- Closes the cable window in the side of a robot's elbow, and carries the fitting where a 35 mm cable sleeve enters.
- Datum: the elbow's axis; x forward, z up, in mm.
- The housing's flat land has its corners at (52, 226), (158, 226), (170, 70), (146, 40), (118, 40), (94, 81), (84, 119) and (53, 178).
- M5 threads in it: (62, 214), (148, 214), (134, 54), (160, 76).
- Fitting at (122, 138): M32 thread, 9 mm long, with a 5 mm lock nut behind.
- The sleeve moves with every cycle. Take a tug of 100 N, 25 mm off the face.
- Spatter and dust outside. 400 a year.

A flat land and four screws call for a flat sheet, laser-cut to the land's own outline so that no edge stands out to catch a cable. The corners are rounded like the land's.

The fitting limits the thickness. Its thread is 9 mm long and the nut takes 5, so the sheet may have 4 mm at most. I take 2.5 mm, which leaves 1.5 mm of thread beyond the nut. The tug makes only 100 N × 25 mm = 2.5 N m, and the fitting's shoulder and nut spread that over the sheet.

The port is 32.2 mm, a close fit on the thread, so the fitting can't shift sideways. The screw holes are 5.5 mm. DC01 is plain cold-rolled sheet that takes powder coating well, and unlike plastic it isn't pitted by spatter.

The part in CadQuery (millimetres):

```python
"""Elbow cover, drawn flat: x is forward, y is the brief's z, and z points outward from the housing's land, which is z = 0."""

import cadquery as cq

CLEAR = {3: 3.4, 4: 4.5, 5: 5.5, 6: 6.6, 8: 9, 10: 11, 12: 13.5, 16: 18}

# (x, y, corner radius)
SIDE_COVER = [(52, 226, 3), (158, 226, 3), (170, 70, 3), (146, 40, 3), (118, 40, 3), (94, 81, 20), (84, 119, 20), (53, 178, 10)]
SIDE_SCREWS = [(62, 214), (148, 214), (134, 54), (160, 76)]

HARNESS_PORT = (122, 138)
thickness = 2.5

cover = cq.Workplane("XY").polyline([(x, y) for x, y, _ in SIDE_COVER]).close().extrude(thickness)
for x, y, radius in SIDE_COVER:
    cover = cover.edges("|Z").edges(cq.selectors.NearestToPointSelector((x, y, thickness / 2))).fillet(radius)

result = (
    cover.faces(">Z")
    .workplane(origin=(0, 0, 0))
    .pushPoints(SIDE_SCREWS)
    .hole(CLEAR[5])
    .pushPoints([HARNESS_PORT])
    .hole(32.2)
)
```
